Inside an ink valve a thin steel needle slides up and down, and something has to keep it on its axis just above the ink seal.

The housing bore is 8 mm in diameter and 17 mm deep from the ink side. It ends in a flat shoulder round a 6.5 mm hole. The part sits against that shoulder. Below it, in the same bore, follow a rubber rod seal 4 mm high and its 3 mm keeper. The needle is 2.96 mm in diameter, moves 6 mm at 120 mm/s and makes some hundreds of strokes a day.

Ink at 18 bar pushes the seal up against this part, which must stop the rubber from creeping along the needle. No grease is allowed. Water-based and UV inks may reach it. Two valves per machine, 80 pieces a year.

It runs dry against steel, with ink near by, so I choose PTFE, turned and reamed from rod.

Two jobs fix the bore. It must guide the needle, and it must back the seal. At 3.1 mm it leaves 0.07 mm all round, close enough to keep the rubber in and free enough for a long needle that isn't perfectly straight.

Length is 8 mm, 2.7 times the needle's diameter. With seal and keeper that makes 15 of the 17 mm.

PTFE creeps, so I check the shoulder. The ink presses with 1.8 N/mm² × 43 mm² = 78 N on a ring of 16.6 mm², or 4.7 MPa. That is bearable because the bore holds the bush all round. The outside is 7.96 mm, a slip fit: shoulder and seal trap it, and it needs no pressing that would close its bore.

The part in CadQuery (millimetres):

```python
"""Guide bush, from its seal end: the chamfered end at z = 0 faces the seal, the square end at z = 8 bears on the shoulder."""

import cadquery as cq

SEAL_D = 8
BUSH_H = 8
NEEDLE_WAY_D = 3.1
PRESS = 0.04
LEAD_IN = 0.5

result = (
    cq.Workplane("XY")
    .circle((SEAL_D - PRESS) / 2)
    .extrude(BUSH_H)
    .faces("<Z")
    .edges()
    .chamfer(LEAD_IN)
    .faces(">Z")
    .workplane(origin=(0, 0, BUSH_H))
    .hole(NEEDLE_WAY_D)
)
```
